Two of these carry a router's table and the rails of its moving gantry. Each beam stands on two 80 mm square legs at its ends, 2740 mm apart inside, and is welded to them. A tie tube travels 4 mm below the level of the leg tops, so nothing may hang down between the legs.

Heights are from the leg tops. The outer face takes 40 mm wide rail pads centred at 115 mm, and M5 apron screws at 25 and 125 mm, 10 mm from each end. Seven cross bearers at 440 mm pitch, centred on the length, meet the inner face. Above each one, an M5 table screw enters the top 28 mm outward of the legs' centre line.

Load per beam: 1250 N spread evenly, plus 650 N anywhere along it. Sag must stay under 0.5 mm, taking the ends as free to turn. Yearly need: 300.

Sag governs this beam. A 160 x 80 x 5 mm tube has about 7.6 million mm⁴ on edge. The spread load bends it 0.21 mm and the travelling load 0.17 mm, so about 0.4 mm with the rounded corners allowed for. A 120 x 80 x 5 mm tube has half the stiffness and would sag about 0.8 mm.

S235 tube welds readily to legs, bearers and pads, and it is sawn to 2900 mm, which covers both legs. The 80 mm width matches them.

The 5 mm wall holds an M5 thread, so no nuts are needed inside. Seven threads in the top take the table screws, and four in the outer face take the aprons. The top threads lie close to the tube's rounded inner corner, so they are cut 1 mm deeper. The hole pattern is the same when the beam is turned end for end, so one part serves both sides.

CAD program (FreeCAD, mm):

```python
"""Bed beam. The origin is its centre, 80 mm above the leg tops, and x points outward. BED_BOTTOM, BED_TOP and APRON_SCREW_ZS are heights from the floor; the leg tops are at 610."""

import FreeCAD as App
import Part
from FreeCAD import Vector

DOWN = Vector(0, 0, -1)
LEFT = Vector(-1, 0, 0)


def both(half, about=0):
    return (about - half, about + half)


def row(pitch, count, about=0):
    return tuple(about + pitch * (k - (count - 1) / 2) for k in range(count))


def spots(*axes):
    """Every point of a grid; each of x, y and z is one value or several."""
    xs, ys, zs = (a if isinstance(a, tuple) else (a,) for a in axes)
    return [Vector(x, y, z) for x in xs for y in ys for z in zs]


FRAME_L, FRAME_X = 2900, 630
COVER_SCREW = 5
BED_TUBE_W, BED_TUBE_H, BED_TUBE_WALL = 160, 80, 5
LEG = 80
LEG_X = FRAME_X - LEG / 2
MID_Y = FRAME_L / 2
BED_BOTTOM = 610
BED_TOP = BED_BOTTOM + BED_TUBE_W
BEARER_PITCH, BEARER_ROWS = 440, 7
SLOT_PITCH = 103
SLOTS = 13
SLOT_XS = row(SLOT_PITCH, SLOTS)
APRON_SCREW_Y = 10
APRON_SCREW_ZS = (635, 735)


def tapped(places, into, size, depth):
    return [Part.makeCylinder(size / 2, depth, place, into) for place in places]


def rounded_bar(w, h, radius):
    """A bar along y, centred on the origin, with its long edges rounded."""
    bar = Part.makeBox(w, FRAME_L, h, Vector(-w / 2, -MID_Y, -h / 2))
    long_edges = [e for e in bar.Edges if e.BoundBox.YLength > FRAME_L / 2
                  and e.BoundBox.XLength < 1 and e.BoundBox.ZLength < 1]
    return bar.makeFillet(radius, long_edges)


def tube(w, h, wall):
    return rounded_bar(w, h, 2 * wall).cut(rounded_bar(w - 2 * wall, h - 2 * wall, wall))


middle = BED_TOP - BED_TUBE_W / 2
beam = tube(BED_TUBE_H, BED_TUBE_W, BED_TUBE_WALL)
beam = beam.cut(tapped(spots(SLOT_XS[-1] - LEG_X, row(BEARER_PITCH, BEARER_ROWS), BED_TUBE_W / 2), DOWN, 5, BED_TUBE_WALL + 1))
beam = beam.cut(tapped(spots(BED_TUBE_H / 2, both(MID_Y - APRON_SCREW_Y), tuple(z - middle for z in APRON_SCREW_ZS)), LEFT, COVER_SCREW, BED_TUBE_WALL + 1))

result = beam
Part.show(result)
```
